This bumper wraps the nose of a robotic mower and is what meets trees and walls. The shell behind it floats and senses the bump, giving about 6 N per mm. Datum: ground under the rear axle; y rearward, z up, mm.

- Body: five slotted lugs, front faces at (0,-506), (±100,-493), (±188,-452), z 116; 4.2 screws driven forward from behind.
- Seam with the body, seen from the side (y,z): (-329,60), (-357,95), (-374,117), (-445,119), (-458,129), (-560,131). The body's wall is 2.8 thick.
- Body ribs offer support from inside at (±266.7,-335,67) and (±250.9,-395,117).
- Casters sweep a radius of 80 about (±170,-372).
- Lower edge 40 to 60 above ground.
- Head-on push up to 148 N; glancing blows on the flanks.
- Sun, frost, hosing. 60,000 a year.

The difficulty is the flanks. The last screw sits at y -452, and from there each wing runs about 125 rearward with nothing to screw to. If it only butted against the body, a glancing blow would fold it in toward the caster before the shell moved.

So each wing is held both ways. The body's two ribs support it from inside. A tongue, 6 deep and 2.6 thick at its root, reaches 9 past the seam behind the body's wall and stops the wing springing out. The tongues point rearward, along the mould's pull, so they need no slide, and the bumper is fitted in one push from ahead.

ASA takes the weather. The wall is 2.8, and the face stands 1 proud of the body, so the bumper is touched first. Bosses for the five screws point rearward, hidden from outside. The lower edge runs 47 to 52 above the ground.

The part in CadQuery (millimetres):

```python
"""Front bumper."""

import math
import cadquery as cq

SLIGHT = 0.5        # in bores
PILOT = 3.3         # for 4.2 screws in plastic
BOSS = 8.4


def lean(height, angle):
    return abs(height) * math.tan(math.radians(angle))


def pairs(places):
    """Each place and its twin across the middle."""
    return [(side * p[0], *p[1:]) for p in places for side in ((1, -1) if p[0] else (1,))]


def outline(corners, grow=0.0, on=cq.Workplane("XY")):
    """A wire through corners (x, y) or (x, y, radius), grown all round by grow."""
    spots = [cq.Vector(c[0], c[1]) for c in corners]
    ways = [(b - a) for a, b in zip(spots, spots[1:] + spots[:1])]
    sense = math.copysign(1, sum(p.cross(w).z for p, w in zip(spots, ways)))
    bends = []
    for k, p in enumerate(spots):
        u, v = ways[k - 1].normalized(), ways[k].normalized()
        turn = math.atan2(u.cross(v).z, u.dot(v))
        if abs(turn) < 1e-4:
            continue
        p = p + cq.Vector(u.y + v.y, -u.x - v.x) * (sense * grow / (1 + u.dot(v)))
        slant, r = abs(math.tan(turn / 2)), corners[k][2] if len(corners[k]) > 2 else 0
        if r:
            r = max(min(r, 0.47 * min(ways[k - 1].Length, ways[k].Length) / slant) + grow * sense * math.copysign(1, turn), 0.3)
            middle = p + (v - u).normalized() * (r * (1 / math.cos(turn / 2) - 1))
            bends.append((p - u * (r * slant), middle, p + v * (r * slant)))
        else:
            bends.append((p,))
    path = on
    for k, bend in enumerate(bends):
        path = (path.lineTo if k else path.moveTo)(bend[0].x, bend[0].y)
        if len(bend) > 1:
            path = path.threePointArc((bend[1].x, bend[1].y), (bend[2].x, bend[2].y))
    return path.close()


def across(corners, grow=0.0):
    """An outline in (y, z), drawn out along x over the whole width."""
    return outline(corners, grow, cq.Workplane("YZ", origin=(-300, 0, 0))).extrude(600)


WALL = 2.8          # shell and covers
HEM_Z = 30          # the skin's lines start here, under all its edges
CROWN = 0.0006      # the back drops by CROWN x^2 to each side
BACK = [(-560, 113), (-425, 204), (-330, 236), (-200, 255), (-70, 258), (70, 248), (220, 225)]   # y, z along the middle
LINES = [
    (0, (0, -528), (0, -525, 108), (0, -519, 128), (0, -518, 141), (0, -497), (0, -485), (0, -475), (0, -467), (0, -460), -445),
    (0, (90, -519), (88, -516, 107), (86, -510, 128), (85, -509, 142), (73, -487), (56, -479), (42, -471), (31, -465), (22, -458), -441),
    (0, (181, -488), (178, -485, 106), (175, -478, 128), (173, -476, 145), (158, -460, 172), (124, -450, 186), (88, -444), (62, -442), (45, -440), -430),
    (0, (244, -439), (241, -436, 103), (235, -430, 124), (228, -426, 147), (208, -418, 173), (174, -410, 194), (120, -403, 208), (84, -402), (64, -402), -402),
    (0, (266, -379), (264, -378, 99), (258, -375, 120), (245, -373, 151), (226, -369, 170), (197, -363, 197), (140, -358, 218), (100, -356, 220), (87, -356), -356),
    (0, (271, -316), (268, -316, 94), (263, -315, 109), (249, -314, 158), (231, -314, 171), (206, -311, 200), (156, -308, 221), (115, -308, 217), (97, -306), -306),
    (5, (271, -258), (267, -258, 90), (256, -259, 102), (244, -263, 163), (223, -269, 175), (203, -271, 199), (169, -269, 217), (135, -263, 210), (104, -262), -262),
    (5, (266, -182), (261, -188, 98), (195, -203, 113), (190, -203, 181), (176, -204, 194), (170, -208, 199), (164, -211, 202), (157, -213, 205), (108, -214), -214),
    (4, (215, -146), (208, -154, 108), (192, -171, 118), (187, -171, 189), (172, -173, 204), (164, -174, 210), (156, -175, 216), (146, -176, 224), (112, -176), -176),
    (5, (197, -140), (195, -140, 109), (193, -139, 121), (188, -136, 200), (173, -137, 216), (162, -138, 224), (150, -137, 233), (137, -137, 239), (113, -137), -137),
    (0, (228, -108), None, None, (221, -103, 226), (204, -103, 242), (187, -103, 251), (163, -103, 259), (137, -103, 241), (113, -103), -103),
    (5, (269, -61), None, None, (261, -55, 258), (243, -55, 270), (218, -56, 276), (183, -56, 278), (136, -56, 240), (112, -56), -56),
    (0, (270, 0), None, None, (263, 0, 260), (245, 0, 272), (219, 0, 278), (182, 0, 280), (132, 0, 239), (111, 0), 0),
    (4, (266, 57), None, None, (259, 54, 253), (242, 52, 266), (214, 54, 274), (177, 56, 273), (127, 54, 237), (109, 54), 54),
    (0, (216, 128), None, None, (210, 123, 211), (200, 103, 255), (183, 101, 261), (160, 100, 258), (120, 100, 236), (104, 100), 96),
    (0, (170, 179), None, None, (165, 173, 203), (153, 138, 250), (143, 136, 250), (130, 133, 244), (110, 134, 233), (96, 130), 118),
    (5, (117, 213), None, None, (112, 206, 200), (96, 180), (88, 174), (80, 169), (70, 164), (58, 158), 132),
    (0, (61, 220), None, None, (58, 214, 200), (50, 189), (45, 183), (40, 177), (34, 171), (28, 165), 140),
    (0, (0, 222), None, None, (0, 216, 200), (0, 191), (0, 185), (0, 179), (0, 173), (0, 166), 144),
]
BLENDS = [0, 4, 5, 4, 4, 0, 0, 9, 6, 0, 0]   # width of each line's blend; 0 is a flowing line


def back_z(x, y):
    """Height of the back, on a smooth curve through BACK."""
    k = min(max(sum(b[0] < y for b in BACK) - 1, 0), len(BACK) - 2)
    rate = [(b[1] - a[1]) / (b[0] - a[0]) for a, b in zip(BACK, BACK[1:])]
    slope = [rate[0], *((p + q) / 2 for p, q in zip(rate, rate[1:])), rate[-1]]
    (y0, z0), (y1, z1) = BACK[k], BACK[k + 1]
    return hermite(z0, slope[k] * (y1 - y0), z1, slope[k + 1] * (y1 - y0), (y - y0) / (y1 - y0)) - CROWN * x * x


def hermite(a, da, b, db, t):
    return a * ((1 + 2 * t) * (1 - t) ** 2) + da * (t * (1 - t) ** 2) + b * (t * t * (3 - 2 * t)) + db * (t * t * (t - 1))


def on_back(x, y):
    return cq.Vector(x, y, back_z(x, y))


def padded(rows):
    """The rows with their mirrored neighbours across the middle."""
    return [[cq.Vector(-p.x, p.y, p.z) for p in rows[1]], *rows, [cq.Vector(-p.x, p.y, p.z) for p in rows[-2]]]


def skin_net():
    """The lines as a net, three rows to a station."""
    rows = []
    for _, hem, *lines, middle in LINES:
        hem, edge = cq.Vector(*hem, HEM_Z), lines[-1]
        wall = [hem + (cq.Vector(*lines[2]) - hem) * f for f in (0.4, 0.55)]
        row = [wall[k] if p is None else cq.Vector(*p) if len(p) == 3 else on_back(*p) for k, p in enumerate(lines)]
        rows.append([hem, *row, cq.Vector(edge[0] / 2, (edge[1] + middle) / 2, 0), cq.Vector(0, middle, 0)])
    rows, net = padded(rows), []

    def way(i, j, side):
        before, after = rows[i][j] - rows[i - 1][j], rows[i + 1][j] - rows[i][j]
        smooth = before.normalized() * after.Length + after.normalized() * before.Length
        return ((before, after)[side] if j < LINES[i - 1][0] or smooth.Length < 1e-6 else smooth).normalized()

    for i in range(1, len(LINES)):
        for t in (0, 1 / 3, 2 / 3):
            net.append([hermite(a, way(i, j, 1) * (b - a).Length, b, way(i + 1, j, 0) * (b - a).Length, t) for j, (a, b) in enumerate(zip(rows[i], rows[i + 1]))])
    net.append(rows[-2])
    return [[*r[:8], on_back(r[8].x, r[8].y), cq.Vector(r[9].x, r[9].y, back_z(0, r[9].y)), on_back(0, r[10].y)] for r in net]


def inset(net, depth):
    """The net moved inward by depth, mitred at its creases."""
    rows, moved = padded(net), []
    for before, row, after in zip(rows, rows[1:], rows[2:]):
        moved.append([])
        for j, p in enumerate(row):
            sides = [(after[j] - before[j]).cross(row[k + 1] - row[k]).normalized() for k in (j - 1, j) if 0 <= k < len(row) - 1] if j < len(row) - 2 else []
            sides = sides or [cq.Vector(0, back_z(0, p.y - 1) - back_z(0, p.y + 1), 2).normalized()]
            normal = (sides[0] + sides[-1]) * (1 / (1 + sides[0].dot(sides[-1])))
            moved[-1].append(p - cq.Vector(normal.x, normal.y, normal.z * bool(j)) * depth)
    return moved


def meridian(row, blends):
    """One section from the hem to the middle: straight between creases, blended at them."""
    poles = []
    for j, (p, r) in enumerate(zip(row, blends)):
        poles += [p + (row[k] - p) * min(r / (row[k] - p).Length, 1 / 3) if k != j else p for k in (j - 1, j, j + 1)] if r else [p]
    return poles


def flowing(poles):
    """The uniform cubic spline with these poles, drawn through its knots."""
    spans = len(poles) - 3
    knots = [0] * 3 + list(range(spans + 1)) + [spans] * 3

    def between(a, b, start, end, at):
        return a + (b - a) * ((at - start) / (end - start))

    points = []
    for i in range(3, len(poles) + 1):
        a, b, c = poles[i - 3:i]
        ab = between(a, b, knots[i - 2], knots[i + 1], knots[i])
        bc = between(b, c, knots[i - 1], knots[i + 2], knots[i])
        points.append(between(ab, bc, knots[i - 1], knots[i + 1], knots[i]))
    ends = [(poles[1] - poles[0]) * 3, (poles[-1] - poles[-2]) * 3]
    edge = cq.Edge.makeSpline(points, tangents=ends, parameters=[float(k) for k in range(spans + 1)], scale=False)
    return cq.Wire.assembleEdges([edge])


def skin(depth=0.0):
    """The solid under the skin, or under a surface that lies depth inside it."""
    net = padded([meridian(row, BLENDS) for row in inset(skin_net(), depth)])
    rows = [[(a + b * 4 + c) * (1 / 6) for a, b, c in zip(*net[k:k + 3])] for k in range(len(net) - 2)]
    loft = cq.Solid.makeLoft([flowing(row) for row in rows])
    half = [face for face in loft.Faces() if face.geomType() == "BSPLINE"][0]
    sides = [half, half.mirror("YZ")]
    hems = [min(side.Edges(), key=lambda e: e.BoundingBox().zmax) for side in sides]
    floor = cq.Face.makeFromWires(cq.Wire.assembleEdges(hems))
    return cq.Workplane(obj=cq.Solid.makeSolid(cq.Shell.makeShell([*sides, floor])).fix())


SEAM = 0.4          # each panel stands back from its seam by this
HEM, HEM_CREASE, HEM_BEVEL = 47, 60, (0.3, 0.8)      # under its crease the hem is drawn in, from and to
BUMPER_HEM = [(-300, HEM - 0.3), (-348, HEM + 0.3, 3), (-356, HEM + 3.5, 3), (-560, HEM + 5.5)]
BUMPER_SEAM = [(-322, HEM - 8), (-329, 60, 20), (-357, 95, 60), (-374, 117, 5), (-445, 119, 8), (-458, 129, 8), (-560, 131)]
TUCK = [(40, -500), (100, -544)]    # the bumper's chin is drawn in: z, and y on the middle
TUCK_ENDS = (230, -478)
PROUD = 1.0         # the bumper stands out from the body
BUMPER_SEATS = pairs([(0, -506, 116), (100, -493, 116), (188, -452, 116)])
WING_TONGUE = (264, -353, 90)
LAP = (6, 2.6, 55, 9)       # each of these: deep, thick at its root, from its root to the seam, and past the seam


def under_bumper_seam(grow):
    return across([*BUMPER_SEAM, (-560, 20), (BUMPER_SEAM[0][0], 20)], grow)


def hem_bevel(body):
    """What the bevel takes off the hem of a body."""
    below = cq.Solid.makeBox(800, 1000, HEM_CREASE, cq.Vector(-400, -700, 0))
    lower = body.val().intersect(below)
    crease = max(lower.Faces(), key=lambda f: f.Center().z).outerWire()
    y, reach = -270, 265
    rims = [
        crease.translate(cq.Vector(0, -y, -HEM_CREASE)).scale(1 - drawn / reach).translate(cq.Vector(0, y, z))
        for drawn, z in zip(HEM_BEVEL, (HEM_CREASE, HEM - 2))
    ]
    band = cq.Workplane("XY", origin=(0, -340, HEM - 2)).rect(600, 440).extrude(HEM_CREASE - HEM + 2)
    return band.cut(cq.Workplane(obj=cq.Solid.makeLoft(rims, True)))


def lap(x, y, z):
    """A rib on a side wall that reaches rearward across a seam and ends in a lead-in."""
    deep, thick, long, reach = LAP
    profile = [(-deep - lean(long + reach, 0.6), -long), (2, -long), (2, -3), (0, -3), (-0.1, reach / 2), (-deep / 2, reach), (-deep, reach)]
    root, tip = thick / 2, thick / 2 - lean(long + reach, SLIGHT)
    wedge = (
        cq.Workplane("YZ", origin=(x - 20, y, z))
        .polyline([(-long, -root), (-long, root), (reach, tip), (reach, -tip)]).close()
        .extrude(40)
    )
    return (
        cq.Workplane("XY", origin=(x, y, z - 2 * thick))
        .polyline(profile).close()
        .extrude(4 * thick)
        .intersect(wedge)
    )


def chin(depth):
    """What lies ahead of the bumper's drawn-in chin."""
    x, y = TUCK_ENDS
    rims = [
        cq.Workplane("XY", origin=(0, 0, z))
        .moveTo(-x, y + depth)
        .threePointArc((0, middle + depth * 1.2), (x, y + depth))
        .lineTo(x, -580)
        .lineTo(-x, -580)
        .close()
        .val()
        for z, middle in TUCK
    ]
    return cq.Workplane(obj=cq.Solid.makeLoft(rims, True))


def level_bosses(seats):
    ahead = cq.Vector(0, -1, 0)
    return [
        cq.Solid.makeCone(BOSS / 2, BOSS / 2 + lean(40, 0.6), 40, cq.Vector(*seat), ahead)
        .cut(cq.Solid.makeCone(PILOT / 2, PILOT / 2 - lean(39, SLIGHT), 39, cq.Vector(*seat), ahead))
        for seat in seats
    ]


def bumper_outside():
    body = skin(-PROUD)
    return (
        body
        .cut(chin(0))
        .cut(across([*BUMPER_HEM, (-560, 20), (-300, 20)]))
        .cut(hem_bevel(body))
    )


inside = skin(WALL - PROUD).cut(chin(WALL))
for boss in level_bosses(BUMPER_SEATS):
    inside = inside.cut(cq.Workplane(obj=boss))

tongue = lap(*WING_TONGUE).intersect(skin())

result = (
    under_bumper_seam(-SEAM)
    .intersect(bumper_outside())
    .cut(inside)
    .union(tongue)
    .union(tongue.mirror("YZ"))
)
```
